- A camera hood, 132 mm across, turns endlessly at up to 60° a second in a 137 mm hole in a robot's metal floor.
- This part closes the gap between them against dust and splashes (IP54), from the floor's upper side.
- The hood's rim stands 6.5 above that side.
- Four 5.5 mm hexagon standoffs rise from the floor at x ±44, y ±66 from the hood's axis.
- The pan drive has 0.7 N m to spare for everything, so drag must stay low.
- Damp galleries; 120 a year.

The gap is 2.5 mm all round, and the hood rubs on whatever closes it. A lip seal of this size would need its own mould and would drag more. Dense felt, greased only at the bore, keeps dust and splashes out, forgives a hood that runs out of true by less than the felt's squeeze, and is simply cut from sheet.

The bore is 131.6, so the felt presses on the hood by only 0.2 a side. A hood further off centre than that leaves a gap on its far side, and its 2.9 mm screws in 3.4 mm holes alone let it shift by 0.25. So the hood must be trued on the bench before these screws are tightened, until a dial gauge at the felt's height swings by no more than 0.2, which is 0.1 off centre. The ring's bond must still be soft when the hood goes in, so that the hood centres the ring. The outside is 146, which gives a 4.5 mm land on the floor for bonding and stays about 3 mm short of the standoffs. At 3 thick the ring wipes the hood well below its rim. Drag and sealing both need a test.

CAD program (CadQuery, mm):

```python
"""Head wiper. A felt ring on the tub's floor, in which the hood turns."""

import cadquery as cq

HEAD_D = 132
HEAD_WIPER = (HEAD_D - 0.4, 146, 3)


def make_ring(bore, d, length):
    """Washer, shim, spacer, pane or the room of a coil spring."""
    return cq.Workplane("XY").circle(d / 2).circle(bore / 2).extrude(length)


result = make_ring(*HEAD_WIPER)
```
